Fixed half of a drone's open motor, 24,000 a year, often dunked in salt water that must run out again.

Datum: motor axis, z up from the plastic pod's top.

- Below: a seal in a recess 36 mm across and 1.6 deep, which needs 1.2 left. Its plugs want round bores, 15.4 mm on the axis up to z 2.2, and 7.4 at x 12.7 for the phase pins. Four M3 screws on a 25 mm circle at 45° reach up to z 3.1; their holes mustn't leak.
- Bearings: two 684 (4 x 9 x 4), undersides at z 4.7 and 15.5.
- Stator: 12 mm bore, z 10.5 to 20.5, with three lugs 2.8 wide and 1.5 deep at radius 8.2, at 90, 180 and 270°.
- Rotor: 42.6 mm across, from z 8.1 up; air gap 0.3.

The shaft pulls up on the lower bearing with 26.5 N. Torque peaks at 0.3 N m.

An air gap of 0.3 mm leaves little for error, so the bearing seats and the stator's tube are turned, from 6061-T6 bar. Anodising protects it from salt.

The seats are 8.99 mm for a light press. A lip of 7.3 bore between them takes the 26.5 N from the lower bearing. The tube is 11.96 across for bonding the stator, which rests on a 17 mm collar.

The rim is 42.6 across and stops at z 7.5, 0.6 below the rotor. The underside steps 0.4 into the recess, which leaves the seal its 1.2.

Water leaves through ten side slots, 9 x 4 mm, from a moat at z 2.2. Three milled bays between the screws open into this moat. From each a 3 mm slit drains the room under the lower bearing, and takes one of the stator's lugs against torque.

The M3 holes are blind: drilled to z 4.9, with 1.8 mm of metal above, so no water follows the threads.

The model, in build123d:

```python
"""Motor base."""

from functools import cache
from build123d import *

MOTOR_R = 21.3
BASE_H = 7.5
SLOTS = 10
BASE_SLOT = (9, 4, 4.2)
BASE_SLOT_R = 18.2
BASE_MOAT, BASE_FLOOR, BASE_PAD, SPIGOT_H, SPIGOT_D = (17, 20), BASE_SLOT[2] - BASE_SLOT[1] / 2, 6.7, 0.4, 35.6
BAYS, BAY_W, BAY_R, DRAIN_W, DRAIN_R = (90, 180, 270), 8, (13.5, 15.5), 3, (8.2, 11.5)  # between the screws; the radii are those of the round ends
BASE_TAPPED, BASE_DRILLED = 4.4, 5.3
MOTOR_PCD = 25
LEAD_R = 12.7
LEAD_D = 7.4
STATOR_Z = 10.5
STATOR_H = 10
TUBE_D = 12
COLLAR_D = 17
BEARING_D = 9
BEARING_W = 4
BEARINGS_Z = (4.7, 15.5)
LIP_D = 7.3
CLIP_ROOM = 15.4
BEARING_SEAT = BEARING_D - 0.01


def shape(points, plane=Plane.XZ):
    """A face through points on a plane; on XZ they are radius and height."""
    return Face(Wire.make_polygon([plane.from_local_coords(p) for p in points]))


def level(z, down=False):
    return Plane((0, 0, z), (1, 0, 0), (0, 0, -1 if down else 1))


def drain_slots(slot, r):
    length, height, z = slot
    with BuildPart() as part:
        with BuildSketch(Plane.YZ.offset(r)), Locations((0, z)):
            SlotOverall(length, height)
        extrude(amount=MOTOR_R + 1 - r)
    return [part.solid().rotate(Axis.Z, k * 360 / SLOTS) for k in range(SLOTS)]


def base_outlines():
    """Radius and height: the stator's tube from its top down, the rim from the spigot up, and the lower and upper bearing's seat, each from its mouth in."""
    top, tube, seat, (low, high) = STATOR_Z + STATOR_H, TUBE_D / 2 - 0.02, BEARING_SEAT / 2, BEARINGS_Z
    return ([(tube - 0.4, top), (tube, top - 0.4), (tube, STATOR_Z), (COLLAR_D / 2, STATOR_Z), (COLLAR_D / 2, BASE_H), (MOTOR_R, BASE_H)],
            [(SPIGOT_D / 2, -SPIGOT_H), (SPIGOT_D / 2, 0), (MOTOR_R - 0.7, 0), (MOTOR_R, BASE_H - 2)],
            [(CLIP_ROOM / 2, -SPIGOT_H), (CLIP_ROOM / 2, low), (seat + 0.3, low), (seat, low + 0.3), (seat, low + BEARING_W), (LIP_D / 2, low + BEARING_W)],
            [(seat + 0.3, top), (seat, top - 0.3), (seat, high), (LIP_D / 2, high)])


@cache
def make_motor_base():
    tube, rim, lower_seat, upper_seat = base_outlines()
    with BuildPart() as part:
        revolve(shape([*tube, *rim[::-1], *lower_seat, *upper_seat[::-1]]), Axis.Z)
        revolve(shape([(COLLAR_D / 2, BASE_H), (COLLAR_D / 2, BASE_PAD), (BASE_MOAT[0], BASE_PAD), (BASE_MOAT[0], BASE_FLOOR), (BASE_MOAT[1], BASE_FLOOR), (BASE_MOAT[1], BASE_H)]), Axis.Z, mode=Mode.SUBTRACT)
        # Open bays between the screws; from each a slit drains and rinses the room under the lower bearing, and keys the stator
        with BuildSketch(level(BASE_FLOOR)), Locations(*(Rot(0, 0, angle) for angle in BAYS)):
            for width, (inner, outer) in ((BAY_W, BAY_R), (DRAIN_W, DRAIN_R)):
                with Locations(((inner + outer) / 2, 0)):
                    SlotCenterToCenter(outer - inner, width)
        extrude(amount=STATOR_Z - BASE_FLOOR, mode=Mode.SUBTRACT)
        # Four M3 on a 25 circle; blind, so that no water follows the threads into the hull
        with Locations(level(-SPIGOT_H, down=True)), PolarLocations(MOTOR_PCD / 2, 4, 45):
            Hole(1.5, BASE_TAPPED)
            Hole(1.25, BASE_DRILLED)
        with Locations((LEAD_R, 0)):
            Hole(LEAD_D / 2)
        add(drain_slots(BASE_SLOT, BASE_SLOT_R), mode=Mode.SUBTRACT)
    return part.solid()


result = make_motor_base()
```
